The last wheel of a servo's train and its output shaft. All levels are mm along the shaft from mid-case, positive outwards.

- Inner bearing 4 x 8 x 3, from 1.6 to 4.6; outer bearing 6 x 13 x 3.5, from 17.2 to 20.7.
- Driving pinion: 12 teeth, module 0.4, 20 degrees, shift 0.5, face 12.2 to 17.0, centres 10.8 apart, to be geared down 3.5:1. The room is Ø17.8 and ends at 17.2. Two wheels on the pinion's axis turn close beside the shaft: Ø16.5 from 4.9 to 5.9, and Ø16.3 from 9.7 to 12.2.
- Horn: standard 25-tooth vee spline, 5.9 over the tips and 5.4 at the root. It sits from 21.8, and its floor bears on the shaft's end at 25.3. An M3 screw reaches in to 20.8.
- Inner end: a sensor cup, bore 2.48, is pressed on up to 0.8, gripping 2.7 mm.

It must carry 3.43 N m in a stall, 435 N at the teeth. 3,000 a year, greased, indoors.

Wheel, shaft and spline are one piece, so no joint has to carry 3.43 N m. A hob can't cut this spline: it ends 0.5 mm from the outer bearing, and the tool would run on into the journal. So the blank is metal injection moulded in 16MnCr5 with its spline, then the wheel is hobbed and case-hardened and the journals are ground.

42 teeth give 3.5:1. A shift of -0.5 balances the pinion's and keeps the centres at 10.8. The tip is 17.2, 0.3 clear of the room, and the face of 4.6 lies within the pinion's.

The shaft steps from 4 to 4.8 behind the inner bearing. It can't be much thicker, as the Ø16.5 wheel passes it with 0.15 to spare. A 7.4 collar stops 0.1 short of the outer bearing, as end play. Where the wheel's inner face meets the shaft there is a 0.3 radius.

The centre is cored at 2.3 down to the wheel, which evens the moulded wall; its mouth is tapped M3, 5.5 deep.

The part in CadQuery (millimetres):

```python
"""Output gear."""

import math
import cadquery as cq

EDGE = 0.3  # chamfer of outer edges and lead-in of seats
SMALL_EDGE = 0.15  # lead-in of pin holes and small gears
PITCH = {1.6: 0.35, 2: 0.4, 3: 0.5}
TAP_RUN = 0.8  # core hole below a blind thread
PRESSURE_ANGLE = 20
OUTPUT_WHEEL = (0.4, 42, -0.5, 17.2)  # module, teeth, shift, tip
BACKLASH = 0.01  # taken off each gear's teeth
END_PLAY = 0.1
GEAR_3_Z = 9.7
PINION_3_L = 7.3
HIGH_ROOF_Z = GEAR_3_Z + PINION_3_L + 2 * END_PLAY
# bore, d, width
FRONT_BEARING, INNER_BEARING = (6, 13, 3.5), (4, 8, 3)  # 618/6 (NSK 686A), static rating 440 N; MR84ZZ, 140 N
FRONT_BEARING_Z, INNER_BEARING_Z = HIGH_ROOF_Z, 1.6
OUTPUT_WHEEL_Z, OUTPUT_FACE = 12.4, 4.6
SHAFT_D, SHAFT_COLLAR_D, SHAFT_SHOULDER_Z = 4.8, 7.4, FRONT_BEARING_Z - END_PLAY
SHAFT_TAIL_D, SHAFT_TAIL_Z, SHAFT_STEP_Z = 2.5, -2.2, 0.8
SPLINE_Z, SPLINE_END_Z, SHAFT_END_Z, SHAFT_PILOT_D = 21.2, 24.9, 25.3, 5.2
SPLINE_TEETH, SPLINE_D, SPLINE_ROOT_D, SPLINE_TIP, SPLINE_GAP = 25, 5.9, 5.4, 0.14, 0.1  # the 25T servo spline: a vee serration, with its lands at tip and root
SHAFT_ROOT_R, SHAFT_CORE_D = 0.3, 2.3  # the centre hole is cored down to the wheel, which keeps the moulded wall even
CENTRE_TAP_DEPTH = 5.5


def root_d(gear):
    module, teeth, shift, _ = gear
    return module * (teeth - 2.5 + 2 * shift)


def tooth_flanks(gear):
    """For each tooth, its rising and its falling involute flank as points; the first tooth lies on +x."""
    module, teeth, shift, tip_d = gear
    angle = math.radians(PRESSURE_ANGLE)
    pitch_r = module * teeth / 2
    base_r = pitch_r * math.cos(angle)
    thick = module * (math.pi / 2 + 2 * shift * math.tan(angle)) - BACKLASH

    def half(r):
        roll = math.acos(min(base_r / r, 1))
        return thick / (2 * pitch_r) + math.tan(angle) - angle - math.tan(roll) + roll

    root, tip = root_d(gear) / 2, tip_d / 2
    radii = [root] + [base_r + (tip - base_r) * (k / 4) ** 2 for k in range(5)]
    turns = [math.tau * k / teeth for k in range(teeth)]
    return [[[(r * math.cos(t + side * half(r)), r * math.sin(t + side * half(r))) for r in radii] for side in (-1, 1)] for t in turns]


def toothed(gear, z, width):
    flanks, tip_d = tooth_flanks(gear), gear[3]

    def between(a, b, d):
        return (cq.Vector(a) + cq.Vector(b)).normalized() * (d / 2)

    outline = cq.Workplane("XY", origin=(0, 0, z)).moveTo(*flanks[0][0][0])
    for (rising, falling), (following, _) in zip(flanks, flanks[1:] + flanks[:1]):
        outline = (
            outline.lineTo(*rising[1])
            .spline(rising[2:], includeCurrent=True)
            .threePointArc(between(rising[-1], falling[-1], tip_d), falling[-1])
            .spline(falling[-2:0:-1], includeCurrent=True)
            .lineTo(*falling[0])
            .threePointArc(between(falling[0], following[0], root_d(gear)), following[0])
        )
    return outline.close().extrude(width)


def serration():
    """The corners of the 25T section."""
    pitch, root, tip = math.tau / SPLINE_TEETH, SPLINE_ROOT_D / 2, SPLINE_D / 2
    foot, crest = (pitch - SPLINE_GAP / root) / 2, SPLINE_TIP / tip / 2
    corners = ((root, -foot), (tip, -crest), (tip, crest), (root, foot))
    return [(r * math.cos(k * pitch + t), r * math.sin(k * pitch + t)) for k in range(SPLINE_TEETH) for r, t in corners]


def turned(*points):
    """A half section, (diameter, z) point by point, revolved about z."""
    return cq.Workplane("XZ").polyline([(d / 2, z) for d, z in points]).close().revolve(360, (0, 0, 0), (0, 1, 0))


def tapped(d, mouth, depth):
    """A blind thread, depth signed along z, with its core hole and drill point beyond."""
    way, core = math.copysign(1, depth), d - PITCH[d]
    end = mouth + depth + way * TAP_RUN
    return turned((0, mouth), (d, mouth), (d, mouth + depth), (core, mouth + depth), (core, end), (0, end + way * 0.18 * core))


def splined_end():
    """The serration, with a lead-in on its teeth, and the pilot that bears on the horn's floor."""
    lead_in = turned((SHAFT_PILOT_D, SPLINE_END_Z), (SPLINE_D + 1, SPLINE_END_Z), (SPLINE_D + 1, SPLINE_END_Z - (SPLINE_D + 1 - SHAFT_PILOT_D) / 2))
    pilot = cq.Workplane("XY", origin=(0, 0, SPLINE_END_Z)).circle(SHAFT_PILOT_D / 2).extrude(SHAFT_END_Z - SPLINE_END_Z)
    return (
        cq.Workplane("XY", origin=(0, 0, SPLINE_Z))
        .polyline(serration())
        .close()
        .extrude(SPLINE_END_Z - SPLINE_Z)
        .cut(lead_in)
        .union(pilot)
    )


front_bore = FRONT_BEARING[0]
inner_bore, _, inner_width = INNER_BEARING
wheel_top, journal_top = OUTPUT_WHEEL_Z + OUTPUT_FACE, INNER_BEARING_Z + inner_width
shaft = turned(
    (0, SHAFT_TAIL_Z), (SHAFT_TAIL_D - 2 * EDGE, SHAFT_TAIL_Z), (SHAFT_TAIL_D, SHAFT_TAIL_Z + EDGE), (SHAFT_TAIL_D, SHAFT_STEP_Z),
    (inner_bore - 2 * SMALL_EDGE, SHAFT_STEP_Z), (inner_bore, SHAFT_STEP_Z + SMALL_EDGE), (inner_bore, journal_top),
    (SHAFT_D, journal_top), (SHAFT_D, wheel_top), (SHAFT_COLLAR_D, wheel_top), (SHAFT_COLLAR_D, SHAFT_SHOULDER_Z),
    (front_bore, SHAFT_SHOULDER_Z), (front_bore, SPLINE_Z), (0, SPLINE_Z),
)
wheel_root = cq.selectors.BoxSelector(
    (-SHAFT_D, -SHAFT_D, OUTPUT_WHEEL_Z - 0.1), (SHAFT_D, SHAFT_D, OUTPUT_WHEEL_Z + 0.1), boundingbox=True
)
core = cq.Workplane("XY", origin=(0, 0, wheel_top)).circle(SHAFT_CORE_D / 2).extrude(SHAFT_END_Z - wheel_top)

result = (
    shaft.union(toothed(OUTPUT_WHEEL, OUTPUT_WHEEL_Z, OUTPUT_FACE))
    .edges(wheel_root)
    .fillet(SHAFT_ROOT_R)
    .union(splined_end())
    .cut(core)
    .cut(tapped(3, SHAFT_END_Z, -CENTRE_TAP_DEPTH))
)
```
